On each corner of a field robot a steering neck must be held on the end of a 70 mm square beam. Dimensions run from the steering axis at the beam's mid-height. The beam ends 79 mm inboard. The neck is a block 100 mm wide whose back is 66 mm inboard. Each of its sides has four M10 threads, 18 mm outboard and 50 inboard, 15 below and 18 above. Each side also takes two 10 mm dowels, 23 mm outboard and 55 inboard, 1.5 above.

The wheel's pull twists the joint about the beam's axis with 1.33 kN m. Separate plates, welded above and below, will help lead this into the beam. The neck has to come off for repair. Yearly need: 120.

I fold a channel from 5 mm S355, which gives two cheeks and a back in one piece. Welding it up from three plates would add two seams where the twist passes.

The twist loads each cheek with 1.33 kN m / 100 mm = 13.3 kN, shared by two dowels. Each presses on 10 × 5 mm of cheek with 133 MPa, which S355 takes. The screws, in 11 mm clearance holes, only clamp.

The cheeks stand 100.3 mm apart, so a bare neck slides in with 0.15 mm a side. The back's inner face lies 8 mm behind the neck, which leaves room for the 7.5 mm inside bends. A height of 70 mm matches the beam. The cheeks run 38 mm outboard, 15 past the outer dowels.

The dowel holes are reamed with the neck in place after welding. They line up exactly, but shoe and neck then stay a pair.

The part in build123d (millimetres):

```python
"""Beam shoe. The channel that holds the neck on the end of the sliding beam; its origin is on the steering axis, at the beam's height."""

import math
from build123d import *

AXLE_Z = 250
CLEAR = {3: 3.4, 4: 4.5, 5: 5.5, 6: 6.6, 8: 9, 10: 11, 12: 13.5, 16: 16.5, 20: 21}  # holes for screws
NECK_Z = 546
NECK_W = 100
NECK_BOLTS = [(y, z) for y in (18, -50) for z in (39, 72)]
NECK_DOWELS = [(23, 55.5), (-55, 55.5)]
DOWEL_D = 10
SHOE_T, SHOE_R, SHOE_Y, SHOE_PLAY = 5, 7.5, -79, 0.15  # the shoe is welded up on a gauge block; its bare cheeks stand so far off the neck
SHOE_X = NECK_W / 2 + SHOE_PLAY + SHOE_T
SLIDER = 70
BEAM_Z = 850
X = Vector(1, 0, 0)
CUT = Mode.SUBTRACT


def inset(corners, normal, backs):
    """The corners of a flat polygon whose edges are each set back by so much."""
    ways = [(b - a).normalized() for a, b in zip(corners, corners[1:] + corners[:1])]
    turns = [ways[k - 1].cross(ways[k]).dot(normal) for k in range(len(ways))]
    return [p + (ways[k] * backs[k - 1] - ways[k - 1] * backs[k]) / turns[k] for k, p in enumerate(corners)]


def pins(d, points, way, length, mode=Mode.ADD):
    """Cylinders that start at the points and run along way."""
    add([Solid.make_cylinder(d / 2, length, Plane(Vector(p), z_dir=way)) for p in points], mode=mode)


def drill(d, points, way, depth):
    pins(d, points, way, depth, CUT)


def fold(skin, picks, t, inside, r=None):
    """Folded sheet. skin: flat panels by name, as corners on the outer side. picks: those of this piece, each bent from the first before it that it meets.
    Every other edge between two panels is an open corner seam. inside: a point on the metal's side of the first pick. r: the inner radius."""
    r, skin = r or t, {name: [Vector(p) for p in corners] for name, corners in skin.items()}
    edges = lambda name: list(zip(skin[name], skin[name][1:] + skin[name][:1]))
    normal = lambda name: sum((a.cross(b) for a, b in edges(name)), Vector()).normalized()
    beside = lambda name, a, b: next((other for other in skin if other != name and ((a, b) in edges(other) or (b, a) in edges(other))), None)
    if normal(picks[0]).dot(Vector(inside) - skin[picks[0]][0]) > 0:
        skin[picks[0]].reverse()
    for name in (wound := [picks[0]]):
        for a, b in edges(name):
            if (other := beside(name, a, b)) not in (None, *wound):
                wound.append(other)
                if (a, b) in edges(other):
                    skin[other].reverse()
    parent = {name: next(p for p in picks[:k] if p in [beside(name, *e) for e in edges(name)]) for k, name in enumerate(picks) if k}
    solids, lips = [], {}
    for name in picks:
        n, backs, meets = normal(name), [], []
        for a, b in edges(name):
            other = beside(name, a, b)
            free, bent = other is None, (name, other) in parent.items() or (other, name) in parent.items()
            convex = not free and normal(other).dot(n.cross(b - a)) < 0
            slope = 0 if free else math.tan(math.radians(n.get_angle(normal(other))) / 2)
            backs.append(0 if free else (r + t * convex) * slope if bent else t * convex * slope + (0.15 if other in picks else 0.02))
            meets.append((other, convex, bent))
        flat = inset(skin[name], n, backs)
        solids.append(Solid.extrude(Face(Wire.make_polygon(flat)), -n * t))
        for k, (other, convex, _) in enumerate(meets):  # a relief where two bends meet
            a, b = flat[k], flat[(k + 1) % len(flat)]
            relief = (b - a).normalized() * 0.75 * t
            lips[name, other] = a + relief * meets[k - 1][2], b - relief * meets[(k + 1) % len(flat)][2], convex
    for name, other in parent.items():
        (a, b, convex), (d, c, _) = lips[other, name], lips[name, other]
        n, way = normal(other), (b - a).normalized()
        a, b = a + way * max(0, (c - a).dot(way)), b + way * min(0, (d - b).dot(way))
        axis = Axis(a - n * (r + t) if convex else a + n * r, n.cross(normal(name)))
        solids.append(Solid.revolve(Face(Wire.make_polygon([a, b, b - n * t, a - n * t])), n.get_angle(normal(name)), axis))
    return solids[0].fuse(*solids[1:], tol=1e-4).clean()


def strip(path, plane, span, t, inside, r=None):
    """A strip folded along a path in the plane, between the two offsets of span. inside: a point of the plane on the metal's side of the first leg."""
    skin = {k: [plane.from_local_coords((*p, s)) for p, s in ((a, span[0]), (b, span[0]), (b, span[1]), (a, span[1]))] for k, (a, b) in enumerate(zip(path, path[1:]))}
    return fold(skin, list(skin), t, plane.from_local_coords((*inside, 0)), r)


h = SHOE_X
with BuildPart() as part:
    add(strip([(-h, 38), (-h, SHOE_Y), (h, SHOE_Y), (h, 38)], Plane.XY, (-SLIDER / 2, SLIDER / 2), SHOE_T, (0, 0), SHOE_R))
    for d, points in ((CLEAR[10], NECK_BOLTS), (DOWEL_D, NECK_DOWELS)):
        drill(d, [(-h, y, AXLE_Z + NECK_Z + z - BEAM_Z) for y, z in points], X, 2 * h)

result = part.part
```
